This part grips the silicone blade that spreads powder in a metal printer, and lets a fitter level it. Heights are from the bed, depths from the front face of the beam that carries it.

- Beam: 16 mm deep, 49 to 73 mm up, with M5 threads 90 mm apart at 61 mm.
- Blade: 144 x 11 mm, 3 mm thick within 0.4 mm, with a bead of 4 x 1.5 mm along its upper rear edge. Front face 13 mm ahead; lower edge 0.05 mm up.
- Clamping strip: steel, 144 x 23 x 4 mm, 3 to 26 mm up, four M4 holes 36 mm apart at 17 mm.
- End plates: M3 screws 5 mm ahead, at 12 and 30 mm.

Height and tilt need at least 0.5 mm of adjustment. The blade must not depend on how hard the strip is tightened. A jam can put 105 N on its edge. Hot metal dust and argon surround it. Yearly need: 60.

Rubber clamped by feel bulges unevenly, and its edge then waves. So the strip is screwed down on a metal ledge. The ledge leaves a 2.4 mm gap for the 3 mm blade: a squeeze of 0.6 mm, or 0.2 to 1.0 mm over the tolerance. The bead hangs in a groove 3 mm deep, so the blade cannot slip out at the low end. A narrow stop above it leaves room for the rubber to swell. At 3.4 mm the blade's section is 11 x 3.4 + 4 x 1.5 = 43.4 mm². With a groove only 2 mm deep, the space behind the strip would hold 2.4 x 4.05 + 4.4 x 4 + 1.4 x 0.95 = 28.7 mm². The other 14.7 mm² would hang out below, 4.3 mm long instead of 2.95 mm: the edge would sink by about 1.4 mm. At 3 mm, half of the 4 mm² squeezed out under the bead can go up, where 5.4 x 4 + 1.4 x 0.95 - 4.9 x 4 = 3.3 mm² are free, and the edge sinks by about 0.6 mm. The groove stays 0.7 mm clear of the end plates' lower threads. Levelling holes in line with the beam's threads would let the holder rise by 0.8 mm, and leave only 0.2 mm of lift for height and tilt, which need 0.5 mm. So they are drilled 0.4 mm lower, at 60.6 mm: the holder can rise by 1.2 mm, and 0.6 mm is left. It can still drop by 0.4 mm, and a 2.6 mm blade sinks by 0.2 x 4.05 / 2 / 2.6 = 0.16 mm of itself, which makes 0.56 mm downward.

The body is a 10 mm wall, 144 mm long, milled from 6061. Seat and ledge are cut in one set-up, which keeps them parallel.

For levelling, the beam's M5 screws pass through 6.6 mm holes, with 0.8 mm of play each way from the hole's middle. Their heads are 8.5 mm wide: at full play they reach only 0.15 mm past the hole's edge on one side, and would dig into the aluminium. So a steel washer 10 mm wide and 1 mm thick goes under each, and reaches at least 0.7 mm past the edge. The screws, 20 mm long, still hold in 9 mm of the beam's thread. A lip 8 mm thick reaches over the beam. Two M5 jack screws in it, 124 mm apart, set height and tilt.

A jam gives 105 x 60.6 = 6400 N mm at the 6.6 mm holes. Over 131 x 10² / 6 = 2180 mm³ that is 3 MPa.

CAD program (FreeCAD, mm):

```python
"""Blade holder. The bed is z = 545 and the beam's front face y = 387.5; y runs back, and the blade's middle is x = 188."""

import math
import FreeCAD as App
import Part
from FreeCAD import Vector

X, Y, Z = Vector(1, 0, 0), Vector(0, 1, 0), Vector(0, 0, 1)


class Bolts:
    """A screwed joint: its screws, their places on the joint face, the way they go in, and the length they clamp."""
    def __init__(self, d, length, points, way, grip):
        self.d = d
        self.length = length
        self.points = points
        self.way = way
        self.grip = grip


def span(size, middle=0):
    return middle - size / 2, middle + size / 2


def mid(ends):
    return (ends[0] + ends[1]) / 2


def length_of(ends):
    return ends[1] - ends[0]


PITCH = {3: 0.5, 4: 0.7, 5: 0.8, 6: 1, 8: 1.25, 16: 2}
SHEET = 1.5
DECK_Z = (525, 545)
BED = DECK_Z[1]  # the powder's surface
AXIS_X = 188
PARK_Y = 380
BLADE_X, BLADE_Y, BLADE_Z = span(144, AXIS_X), span(3, PARK_Y - 4), (BED + 0.05, BED + 11.05)
BLADE_NIP, BLADE_STOP, LEDGE_Z, STRIP = 0.6, 1, (BED + 12, BED + 26), 4
BEAD_GROOVE = 3  # twice the bead: a thick blade's rubber swells into it
BEAD_Z = (BLADE_Z[1] - 4, BLADE_Z[1])
CHEEK_BOLTS = [Bolts(3, 6, [Vector(x, BLADE_Y[1] + 5, BED + z) for z in (12, 30)], way, SHEET) for x, way in zip(BLADE_X, (X, -X))]
HOLDER_Y, BEAM_Z = (BLADE_Y[1], BLADE_Y[1] + 10), (594, 618)
BEAM_Y = (HOLDER_Y[1], HOLDER_Y[1] + 16)
HOLDER_BOLTS = Bolts(5, 20, [Vector(x, BEAM_Y[0], mid(BEAM_Z)) for x in span(90, AXIS_X)], Y, 10)  # on washers 10 wide
STRIP_BOLTS = Bolts(4, 16, [Vector(AXIS_X + 36 * k - 54, BLADE_Y[0] + BLADE_NIP, LEDGE_Z[0] + 5) for k in range(4)], Y, STRIP)
JACK, JACKS = 5, [Vector(x, mid(BEAM_Y), BEAM_Z[1] + 12) for x in span(124, AXIS_X)]  # set screws that level the blade
HOLDER_FOOT, HOLDER_RELIEF, LEVELLING_HOLE = BED + 3, 4, 6.6
LEVELLING_DROP = 0.4  # the holes lie so far below the beam's threads: the holder rises further than it drops


def shifted(points, by):
    return [p + by for p in points]


def prism(ends, corners):
    """Extrudes an outline of corners (y, z) between two levels of the x axis."""
    points = [Vector(ends[0], y, z) for y, z in corners]
    return Part.Face(Part.makePolygon(points + points[:1])).extrude(X * length_of(ends))


def block(x, y, z):
    """A box between three pairs of levels."""
    return Part.makeBox(length_of(x), length_of(y), length_of(z), Vector(x[0], y[0], z[0]))


def holes(d, points, way, depth):
    return [Part.makeCylinder(d / 2, depth, p, way) for p in points]


def tapped(bolts, depth=None):
    """The tapped holes of a joint, three pitches deeper than its screws reach."""
    return holes(bolts.d, bolts.points, bolts.way,
                 depth or math.ceil(bolts.length - bolts.grip + 3 * PITCH[bolts.d]))


(front, back), seat, lip = HOLDER_Y, BLADE_Y[0] + BLADE_NIP, (BEAM_Z[1] + 2, BEAM_Z[1] + 10)
part = prism(BLADE_X, [(front, HOLDER_FOOT), (back - HOLDER_RELIEF, HOLDER_FOOT), (back, HOLDER_FOOT + HOLDER_RELIEF), (back, lip[0]),
                       (BEAM_Y[1], lip[0]), (BEAM_Y[1], lip[1]), (front, lip[1])])
part = part.fuse(block(BLADE_X, (seat, front), LEDGE_Z))
part = part.fuse(block(BLADE_X, (front - BLADE_STOP, front), (BLADE_Z[1], LEDGE_Z[0]))).removeSplitter()
part = part.cut(block(BLADE_X, (front, front + BEAD_GROOVE), BEAD_Z))

cutters = holes(LEVELLING_HOLE, shifted(HOLDER_BOLTS.points, Y * -10 - Z * LEVELLING_DROP), Y, 10)
cutters += holes(JACK, JACKS, -Z, 10)
cutters += tapped(STRIP_BOLTS, depth=13)
for bolts in CHEEK_BOLTS:
    cutters += tapped(bolts)

result = part.cut(cutters).removeSplitter()
Part.show(result)
```
